Under the patterned veneer of a small table lies the board you're designing. Datum: the centre of its underside, z up.

Solid borders surround it, with inner faces at x = ±188 and y = ±188. The two at x = ±188 also have a ledge under the board, 10 mm wide and 8 high, between y = ±188. The veneer is 1 mm thick, its pieces lie in several grain directions, and its face is at z = 16.

The frame carries the board on two strips, with inner edges at x = ±138. Screws of 3.5 mm come up from them at x = ±145, y = −140, 0 and 140, standing 12 mm into the board. The load is 200 N in the middle. Rooms are dry in winter and damp in summer, and the veneer must not crack. 40 a year.

The veneer can't follow a board that swells across its grain. Solid wood this wide would move about 3 mm in a year, so I use 15 mm plywood, cut 376 mm square and routed.

Two edges are rebated from below, 8 mm high and 10.2 wide. The 7 mm left above lies on the borders' ledges, which sets the faces level and adds glue area; the 0.2 mm is room for glue.

Strength and stiffness are no problem. With 200 N in the middle of the 276 mm span, and only a 200 mm strip counted, the bending stress is 13,800/7,500 = 1.8 MPa. The sag, with a modulus of 5,000 MPa, is about 0.3 mm.

The six pilot holes are 2.5 mm in diameter and 12.5 deep. That gives each screw's tip 0.5 mm of room and keeps 2.5 mm of plywood under the veneer.

CAD program (OpenSCAD, mm):

```openscad
// Top core. Two edges are rebated to lie on the side lippings' ledges.

$fn = 96;

TOP_T = 16;
VENEER = 1;
LOZENGE = 124;
STRING_W = 2;
FIELD = 3 * LOZENGE;
CORE = FIELD + 2 * STRING_W;  // plywood under the parquetry
CORE_T = TOP_T - VENEER;
LEDGE_W = 10;  // the core lies on a ledge of each side lipping
LEDGE_H = 8;
GLUE_GAP = 0.2;
CLEAT_H = 18;
TOP_SCREW_X = 145;
TOP_SCREW_YS = [-140, 0, 140];
FRAME_SCREW = [3.5, 30, 2.5, 4];
TIP_ROOM = 0.5;
eps = 0.01;

function pilot_depth(screw, through) = screw[1] - through + TIP_ROOM;

// Pilot holes for screws that first pass through so much of another piece.
module pilots(places, screw, through) {
    for (p = places)
        translate([p[0], p[1], -eps])
            cylinder(d = screw[2], h = pilot_depth(screw, through) + eps);
}

CORE_HOLES = [for (side = [-1, 1], y = TOP_SCREW_YS) [side * TOP_SCREW_X, y]];

difference() {
    translate([-CORE / 2, -CORE / 2, 0])
        cube([CORE, CORE, CORE_T]);

    // rebates
    for (side = [-1, 1])
        translate([side * CORE / 2, 0, 0])
            cube([2 * (LEDGE_W + GLUE_GAP), CORE + 2 * eps, 2 * LEDGE_H], center = true);

    pilots(CORE_HOLES, FRAME_SCREW, CLEAT_H);
}
```
